Therapists fill this vessel with basalt stones and hot water, at least 5 litres to the brim and up to 12 kg, then lift it out by its edge to empty and wash it. It drops into a heated well whose flange top is the datum: the opening there is an oval of about 331 × 223 mm, the wall leans inward by 5° going down, and a flat disc of 90 mm diameter, 105.2 mm below, must carry the floor even when the vessel is empty. The flange ends in an oval of 381 × 273 mm, outside which all drips must fall; a lid with a rounded edge of 338 × 230 mm has to rest inside the brim and be centred there. Heat comes only through the well's wall, and 30,000 are needed a year.

Heat enters through the side, so the wall stays as close to the well as lifting allows: 1.5 mm, or 1.2 mm after enamelling, with the same 5° lean. Raising the vessel 10 mm frees it by another 0.9 mm.

It is drawn from 0.8 mm DC01EK steel and enamelled, which costs less than stainless and wipes clean. Plain DC01 won't do: hydrogen from the firing can later burst flakes off its enamel. With a mean area of 516 cm² and 106 mm of depth it holds 5.5 litres up to the lid's ledge and 5.8 to the brim.

The ledge hangs 1 mm above the well's flange, so the floor always stands on the disc first. A 5.5 mm step round the ledge centres the lid and keeps condensate inside.

The rim runs out over the flange, slopes down and ends in a 5.6 mm curl. Drips fall clear, and fingers find a round edge instead of a cut one.

CAD program (FreeCAD, mm):

```python
"""Pan. z = 0 is the underside of its ledge, 1 mm above the top of the well's flange."""

import FreeCAD as App
import Part
from FreeCAD import Vector
from math import atan2, copysign, cos, degrees, pi, radians, remainder, sin, tan

LENGTH, WIDTH, END_R = 378, 270, 106
END_X = LENGTH / 2 - END_R
SIDE_Y = (END_X**2 - (WIDTH / 2 - END_R) ** 2) / (WIDTH - 2 * END_R)
SIDE_R = WIDTH / 2 + SIDE_Y
END_ANGLE = degrees(atan2(SIDE_Y, END_X))  # half of an end arc
TAPER = 5  # of well and pan, so the pan comes free as it rises
SLOPE = tan(radians(TAPER))
WELL_DEPTH = 107
BOSS_H = 1.8
RIM_LIFT = 1
PAN_T, PAN_INSET, PAN_DEPTH = 0.8, 25, WELL_DEPTH + RIM_LIFT - BOSS_H
RIM_H, RIM_OVERHANG, RIM_DROP = 5.5, 10.5, 3.5
PAN_CURL_R, CURL_ANGLE = 2, 190  # the rim is curled under, for the fingers
PAN_WALL = [(55, -PAN_DEPTH), (PAN_INSET + SLOPE * PAN_DEPTH, -PAN_DEPTH, 8), (PAN_INSET, 0, 3.5), (18, 0, 3.5), (15, RIM_H, 3),
            (-3, RIM_H, 10), (-RIM_OVERHANG, 1 - RIM_DROP, PAN_CURL_R), (-RIM_OVERHANG, -RIM_DROP)]
Z_AXIS = Vector(0, 0, 1)


def oval(inset, z):
    """An oval of four arcs, LENGTH by WIDTH, moved inward by the inset."""
    x = END_X + (END_R - inset) * cos(radians(END_ANGLE))
    y = (END_R - inset) * sin(radians(END_ANGLE))
    corners = [Vector(x, -y, z), Vector(x, y, z), Vector(-x, y, z), Vector(-x, -y, z)]
    middles = [
        Vector(LENGTH / 2 - inset, 0, z),
        Vector(0, WIDTH / 2 - inset, z),
        Vector(-LENGTH / 2 + inset, 0, z),
        Vector(0, -WIDTH / 2 + inset, z),
    ]
    ends = corners[1:] + corners[:1]
    return Part.Wire([Part.Arc(a, m, b).toShape() for a, m, b in zip(corners, middles, ends)])


def sheet_section(line, thickness, curl):
    """Bent sheet, with the metal on the right of a line of (x, y, radius); its end is curled to that inside radius."""
    bends = []  # centre, radius (negative for a right turn), first angle, turn
    for before, (x, y, r), after in zip(line, line[1:-1], line[2:]):
        start = atan2(y - before[1], x - before[0]) - pi / 2
        turn = remainder(atan2(after[1] - y, after[0] - x) - pi / 2 - start, 2 * pi)
        r = copysign(r, turn)
        reach = r / cos(turn / 2)
        middle = start + turn / 2
        bends.append((x - reach * cos(middle), y - reach * sin(middle), r, start, turn))
    x, y = line[-1]
    bends.append((x + curl, y, curl, pi, radians(CURL_ANGLE)))

    def arcs_at(offset):
        """Start, middle and end of each bend, on one face of the sheet."""
        return [
            [Vector(x + (r + offset) * cos(start + f * turn), 0, y + (r + offset) * sin(start + f * turn)) for f in (0, 0.5, 1)]
            for x, y, r, start, turn in bends
        ]

    x, y = line[0]
    begin, end = Vector(x, 0, y), Vector(x, 0, y + thickness)
    edges = []
    point = begin
    for first, middle, last in arcs_at(0) + [arc[::-1] for arc in reversed(arcs_at(thickness))]:
        edges.append(Part.LineSegment(point, first).toShape())
        edges.append(Part.Arc(first, middle, last).toShape())
        point = last
    edges.append(Part.LineSegment(point, end).toShape())
    edges.append(Part.LineSegment(end, begin).toShape())
    return Part.Face(Part.Wire(edges))


arcs = [((END_X, 0), END_R, -END_ANGLE, 2 * END_ANGLE), ((0, -SIDE_Y), SIDE_R, END_ANGLE, 180 - 2 * END_ANGLE)]

inset, z = PAN_WALL[0]
pressing = Part.Face(oval(inset, z)).extrude(Vector(0, 0, PAN_T))
sectors = []
for centre, radius, start, angle in arcs:
    c, s = cos(radians(start)), sin(radians(start))
    section = sheet_section(PAN_WALL, PAN_T, PAN_CURL_R)
    section.Placement = App.Placement(
        Vector(centre[0] + radius * c, centre[1] + radius * s, 0),
        App.Rotation(Z_AXIS, start + 180),
    )
    sector = section.revolve(Vector(centre[0], centre[1], 0), Z_AXIS, angle)
    sectors += [sector, sector.rotated(Vector(0, 0, 0), Z_AXIS, 180)]

result = pressing.multiFuse(sectors).removeSplitter()
Part.show(result)
```
